- Fills the gap between a ball screw's thrust bearing and its block. The gap differs from lift to lift, from 1.5 to 4.5 mm, and is measured on the finished lift, with the screw in place.
- Bearing: outer ring 62 outside and 30.2 inside, standing still; inner ring 30 outside, turning. The two are flush and must not both touch.
- Block: a flat face with a slot 25 wide for the screw, open at the top. The block ends 26 above the screw's axis.
- Four M6 screws pass through at a radius of 24, at 30°, 150°, 210° and 330° from the horizontal.
- The screw's journal in the gap is 23 across and can't be taken out. There is access from above.
- Load: about 11 kN, either way along the screw.
- Needed: the gap filled to 0.03 mm. 800 sets a year.

The screw is already there when the gap is known, so a closed ring won't go on. I make the shim a C with a slot 25 wide that drops over the 23 journal from above.

It may press on the still outer ring only. Its outside matches the bearing at 62, and its bore is 36, so it stays 3 away from the turning ring all round. The four 6.6 holes sit in what remains, with about 5 of metal between the lower two and the slot. The screws then hold the shim in place.

About 1,200 mm² of it bears on the block. The load of 11 kN makes 9 MPa there, and the four screws, at about 10 kN each when tight (grade 8.8), add 33. DC01 yields at 140 or more, so plain sheet will do. The basic piece is 3 thick. Thinner leaves are cut to the same outline and added or exchanged until the pack fits. Laser cutting suits that, as the faces need no machining, but the edges must be free of burrs. Sheet 3 thick can be 0.1 or more off its nominal size, so the pack is measured with a micrometer and made up with leaves of shim stock, from 0.025 up in steps of 0.025. That brings it within 0.013 of the gap, and leaves 0.017 for errors in measuring the gap and the pack.

The part in CadQuery (millimetres):

```python
"""Timing shim. Drops over the ball screw. It bears on the bearing's outer ring alone, and holds the turning inner ring off the block.
Drawn with z along the screw and y up."""

from math import cos, radians, sin
import cadquery as cq


def ring_of(radius, count, start=0):
    return [(radius * cos(radians(start + 360 * k / count)), radius * sin(radians(start + 360 * k / count))) for k in range(count)]


CLEAR = {3: 3.4, 4: 4.5, 5: 5.5, 6: 6.6, 8: 9, 10: 11, 12: 13.5}
THRUST_D = 62
THRUST_SCREWS = ring_of(24, 2, 30) + ring_of(24, 2, 150)
TIMING_T, TIMING_BORE, JOURNAL_END_D = 3, 36, 23  # the shim pack that times a lift's two scissors is 1.5 to 4.5 thick


slot = (
    cq.Workplane("XY")
    .center(0, -THRUST_D / 2)
    .rect(JOURNAL_END_D + 2, THRUST_D)
    .extrude(TIMING_T)
)

shim = (
    cq.Workplane("XY")
    .circle(THRUST_D / 2)
    .circle(TIMING_BORE / 2)
    .extrude(TIMING_T)
    .cut(slot)
    .faces(">Z")
    .workplane(origin=(0, 0, 0))
    .pushPoints(THRUST_SCREWS)
    .hole(CLEAR[6])
)

result = shim
```
